Job: hold up and hold down the front edge of the robot's rear floor, a 3 mm plastic sheet with boards on it. Datums are the floor's underside and the robot's centreline. Six 19.05 mm square posts stand with their middles at 56, 179 and 291 mm on both sides, rear faces flush. The floor begins 1.5 mm behind those faces and reaches 245 mm either way. The posts at 56 and 291 mm may be drilled for M4 bolts. Nuts from another joint stand out behind the posts, their lowest point 4 mm above the underside. Allow 50 N from a leaning hand. One is needed a year, and it stays indoors.

A single 15.875 mm square tube behind all six posts gives the floor a straight edge to lie on. It is 6063 with 1.5 mm walls, sawn square to 601 mm, so that it ends flush with the outermost posts.

Four M4 bolts hold it, at 56 and 291 mm either side. The longest span is then 235 mm, and 50 N in its middle gives 2.9 N m / 378 mm³ = 8 MPa.

The top lies level with the floor's underside, below the other joint's nuts. The floor covers 14.4 mm of its width, enough for a row of rivets along the middle. Six 3.3 mm holes take them, at 20, 120 and 215 mm from the centre on both sides. They pierce the top wall only, and keep clear of the posts.

Without these ten holes the tube couldn't be fastened to the posts, nor the floor to the tube. The program drills the six for the rivets, and four of 4.5 mm for the bolts, right through from front to rear, 7.9 mm below the top.

CAD program (CadQuery, mm):

```python
"""Rear bearer, centred on the origin: X runs along it from the robot's centreline, Y to the rear, and the floor's underside is at Z = 7.94."""

import cadquery as cq

T15 = 15.875
T20 = 19.05
WALL = 1.5  # tube wall
TOWER_X = 235
POST_X = 56
BOLT_HOLE, RIVET_HOLE = 4.5, 3.3  # for M4 bolts and 3.2 mm rivets
REAR_BEARER_BOLTS = (-TOWER_X - POST_X, -POST_X, POST_X, TOWER_X + POST_X)
REAR_BEARER_RIVETS = (-215, -120, -20, 20, 120, 215)

w, h, length = T15, T15, 2 * (TOWER_X + POST_X) + T20

tube = (
    cq.Workplane("YZ")
    .rect(w, h)
    .rect(w - 2 * WALL, h - 2 * WALL)
    .extrude(length / 2, both=True)
)

# right through, from front to rear
bolt_holes = (
    cq.Workplane("XZ")
    .pushPoints([(x, 0) for x in REAR_BEARER_BOLTS])
    .circle(BOLT_HOLE / 2)
    .extrude(T15, both=True)
)

# from the hollow up, through the top wall only
rivet_holes = (
    cq.Workplane("XY")
    .pushPoints([(x, 0) for x in REAR_BEARER_RIVETS])
    .circle(RIVET_HOLE / 2)
    .extrude(T15)
)

result = tube.cut(bolt_holes).cut(rivet_holes)
```
